Inside a machine's electrical cabinet the main switch must stand behind the door, in front of an inverter. There is only a side wall to hold it. Datum: the middle of the switch's back.

- Switch: 58 mm square, ears with M5 holes 36 mm to each side.
- Side wall: inner face 83.5 mm to the right, with two M5 studs 22 mm forward of the datum and 14 mm above and below it.
- Inverter: its face is 6.5 mm behind the datum and can't be reached once fitted.
- A 19 mm square cable-tie pad is bonded 60 mm to the right and 15 mm up.
- The switch is turned by a shaft in the door, so its height must be adjustable by half a millimetre.
- Push while turning: 50 N.
- Dry, some vibration; 200 a year.

One wall and one switch face at right angles make an L, laser cut from 2 mm DC01, bent once and zinc plated.

The long leg is 130 mm and carries the switch. It leaves 4.5 mm to the inverter, too little for a spanner, so its two 5 mm holes take self-clinching studs that are flush behind. The nuts go on from the front. The short leg runs forward along the wall, where its nuts can be reached with the door open. Its 6.5 mm holes on M5 studs allow 0.75 mm up and down to line the switch up with the door's shaft.

The height of 50 mm just holds the cable-tie pad. A push of 50 N acts 81.5 mm from the bend: 4,075 / 33.3 = 122 MPa, and the leg bends by about 2.4 mm at its free end, which keeps it off the inverter.

The part in CadQuery (millimetres):

```python
"""Isolator bracket, drawn where it stands in the cabinet: the middle of the switch's back lies at (100, 170, 202).

y runs forward to the door, z up, and x to the side wall, which is on the right as one looks out through the door.
"""

import cadquery as cq

CLEAR = {3: 3.4, 4: 4.5, 5: 5.5, 6: 6.6, 8: 9, 10: 11, 12: 13.5, 16: 17.5}
CABINET_W = 370
CABINET_T = 1.5
ISOLATOR_AT = (100, 202)
ISOLATOR_W = 58
ISOLATOR_Y = 170
BRACKET_T = 2
BRACKET_H = 50
BRACKET_FOOT = 36
UNIT_EAR = 7  # from a unit's end to its screw

ISOLATOR_EARS = [(way * (ISOLATOR_W / 2 + UNIT_EAR), 0) for way in (-1, 1)]
BRACKET_STUDS = [(0, way * (BRACKET_H / 2 - 11)) for way in (-1, 1)]

wall, back = CABINET_W / 2 - CABINET_T, ISOLATOR_Y - BRACKET_T
end, front = ISOLATOR_AT[0] - ISOLATOR_W / 2 - 2.5 * UNIT_EAR, ISOLATOR_Y + BRACKET_FOOT
plan = [
    (end, back),
    (wall, back),
    (wall, front),
    (wall - BRACKET_T, front),
    (wall - BRACKET_T, ISOLATOR_Y),
    (end, ISOLATOR_Y),
]

bracket = (
    cq.Workplane("XY", origin=(0, 0, ISOLATOR_AT[1]))
    .polyline(plan)
    .close()
    .extrude(BRACKET_H / 2, both=True)
)
# the bend, inside and outside
bracket = bracket.edges("|Z").edges(
    cq.selectors.NearestToPointSelector((wall - BRACKET_T, ISOLATOR_Y, ISOLATOR_AT[1]))
).fillet(BRACKET_T)
bracket = bracket.edges("|Z").edges(
    cq.selectors.NearestToPointSelector((wall, back, ISOLATOR_AT[1]))
).fillet(2 * BRACKET_T)

# self-clinching studs M5
bracket = (
    bracket.copyWorkplane(cq.Workplane("XZ", origin=(ISOLATOR_AT[0], back, ISOLATOR_AT[1])))
    .pushPoints(ISOLATOR_EARS)
    .hole(5, BRACKET_T)
)
# clearance for the studs in the side wall
bracket = (
    bracket.copyWorkplane(cq.Workplane("YZ", origin=(wall, front - 14, ISOLATOR_AT[1])))
    .pushPoints(BRACKET_STUDS)
    .hole(CLEAR[5] + 1, BRACKET_T)
)

result = bracket
```
